- Job: frees the wrist lock of a demonstrator hand when a finger presses it. Distances run outward from the wrist's axis.
- It carries an upright lock pin, 3 x 10 mm. The pin stands at 20.8 mm when locked and 17.6 mm when free; a slot in the wrist ends its travel.
- It slides in a radial 6.1 mm bore with its floor at 7.5 mm. The bore opens in a flat at 24.5 mm.
- A return spring, 5 mm across, works between that floor and the button. It needs 8 mm when locked and is solid at 3.5 mm.
- The cuff's skin lies at about 30 mm. Its opening is 12.6 mm wide and reaches 3.6 mm above the bore's axis; a fixed collar lies 4.9 mm below that axis.
- The wrist's 3 N m puts 144 N sideways on the pin.
- Handled daily, indoors. 100 a year.

One piece of 6061 does the sliding and the pressing. It is milled, then anodised against wear from hands and bore.

The stem is 6 mm across, leaving 0.1 mm in its bore. It starts at 15.5 mm, which gives the spring its 8 mm; pressed, 4.8 mm remain, clear of solid. The pin's 3 mm cross hole sits at 20.8 mm with 1.5 mm of metal on either side.

The head is 12 x 6.6 mm, so it clears the opening by 0.3 mm at the sides and top. Its inner face lies at 28 mm, 3.5 mm from the flat. The stroke is 3.2 mm, so the pin ends the travel and the head never strikes. The outer face, at 40 mm, stands about 10 mm proud of the cuff and still about 7 mm when pressed. Its edges are rounded by 1.5 mm for the finger.

CAD program (CadQuery, mm):

```python
"""Lock button. z runs outward from the wrist's axis, y points up."""

import cadquery as cq

LOCK_R = 20.8
LOCK_STEM = 6
LOCK_PIN = 3
LOCK_TAIL = 15.5
LOCK_NECK = 28
LOCK_TIP = 40
LOCK_HEAD = (12, 6.6)
LOCK_CORNER = 2
LOCK_EDGE = 1.5

wide, high = LOCK_HEAD
head = (
    cq.Workplane("XY", origin=(0, 0, LOCK_NECK))
    .box(wide, high, LOCK_TIP - LOCK_NECK, centered=(True, True, False))
    .edges("|Z")
    .fillet(LOCK_CORNER)
    .faces(">Z")
    .edges()
    .fillet(LOCK_EDGE)
)
stem = (
    cq.Workplane("XY", origin=(0, 0, LOCK_TAIL))
    .circle(LOCK_STEM / 2)
    .extrude(LOCK_NECK - LOCK_TAIL)
)
pin = (
    cq.Workplane("XZ", origin=(0, 0, LOCK_R))
    .circle(LOCK_PIN / 2)
    .extrude(LOCK_STEM, both=True)
)

result = head.union(stem).cut(pin)
```
